A floor scrubber's brush deck hangs on two lugs at its front edge, and this part spreads each lug's load into the deck's roof. The roof is 3 mm stainless sheet, flat from y = 416 to 744 mm behind the robot's front. Each lug is a 12.7 mm upright stainless plate, x = 186 to 199 mm from the centre line. Its top edge is level with the roof and runs from y = 386 to 416. The springs press ahead of the brushes' middle, which loads each lug with a couple of up to 74 N m about the cross axis. With the deck raised, frame rails pass 13 mm above the roof. Everything is wet with detergent; 600 pieces a year.

The couple tries to fold the roof just behind the lug. A 50 mm band of the 3 mm sheet has a section modulus of only 77 mm³ and would see 960 MPa. A strap of the same width in 9.53 mm plate has 757 mm³, and carries the whole 74 N m at 98 MPa. Stainless 304 yields at about 210.

- **Thickness:** the rails leave 13 mm. This plate keeps almost 4 mm clear; the next stock size, 12.7 mm, would nearly touch.
- **Length:** 352 mm, from y = 386 to 738. It starts on top of the lug, so the two can be welded directly, and runs almost to the roof's rear edge.
- **Shape:** a plain laser-cut rectangle with 5 mm corners. It fits left and right alike, and stainless welds to the roof without a mixed joint.

The part in CadQuery (millimetres):

```python
"""Deck doubler. y counts from the robot's front. x runs to the robot's left from the strap's own middle,
which lies 211 mm to either side of the robot's centre line; z = 0 is the top of the deck's roof."""

import cadquery as cq

HEAVY = 9.53
DOUBLER = (50, 386, 738)  # a strap over the hood takes the couple of each lug: width, from, to

wide, front, back = DOUBLER

result = (
    cq.Workplane("XY", origin=(0, (front + back) / 2, 0))
    .rect(wide, back - front)
    .extrude(HEAVY)
    .edges("|Z")
    .fillet(5)
)
```
